- Keeps splashes and crumbs out of the front end of a small roller-guided stage above a water bath.
- It rides on the stage's slide. Datum: the middle of the slide's lower edge, on its front end face.
- That face is 80 wide and 13.5 high. The opening to be shielded runs from the lower edge to 7.5 above it and is about 64 wide.
- Two M3 threads, 6 deep, are at x ±26, 10.5 above the datum.
- The fixed base passes 0.5 mm below the slide's lower edge during travel, so nothing may hang lower.
- No load beyond a fingertip. Two are needed a year.

This is a splash shield with two screws and no load, so a flat piece of sheet does the job. It is laser-cut from 1 mm stainless 304, which needs no coating over a bath and stays flat under two M3 screws.

The height is 13.5 mm, the full height of the slide's end face. The lower edge is level with the slide's, so it keeps the same 0.5 mm above the base as the slide does. A deeper skirt would rub.

The width is 70 mm against an opening of about 64, so that the plate laps the slide's face by about 3 mm at each side. A plate of 62 mm would hold on the same two screws, but would leave a slit of roughly 1 mm at each side, where splashes and fine crumbs get in. The 0.5 mm gap above the base remains, so even at 70 mm it is no seal. The 3.4 mm holes give the M3 screws 0.2 mm a side to set the lower edge level. Corners are rounded to 1 mm for the fingers.

CAD program (CadQuery, mm):

```python
"""Guide cover, drawn flat: Y points up the slide's end face and Z away from it.

The datum, the middle of the slide's lower edge, is at (0, 6.5, 0).
"""

import cadquery as cq

CLEARANCE = {2.5: 2.9, 3: 3.4, 4: 4.5, 5: 5.5, 6: 6.6, 8: 9.0}
RELIEF = 0.5
CROSS_H = 20
CROSS_SEAT = 6
COVER_W, COVER_T, COVER_SCREWS, COVER_SCREW_Z = 70, 1, 52, 17  # laps the slide's face by about 3 at each side of the opening


def pair(a):
    return (-a / 2, a / 2)


SKIRT_Z = CROSS_SEAT + RELIEF
COVER_SCREW_AT = [(x, COVER_SCREW_Z) for x in pair(COVER_SCREWS)]

cover = (
    cq.Workplane("XY")
    .center(0, (SKIRT_Z + CROSS_H) / 2)
    .rect(COVER_W, CROSS_H - SKIRT_Z)
    .extrude(COVER_T)
    .edges("|Z")
    .fillet(1)
)
screw_holes = (
    cq.Workplane("XY")
    .pushPoints(COVER_SCREW_AT)
    .circle(CLEARANCE[3] / 2)
    .extrude(COVER_T)
)

result = cover.cut(screw_holes)
```
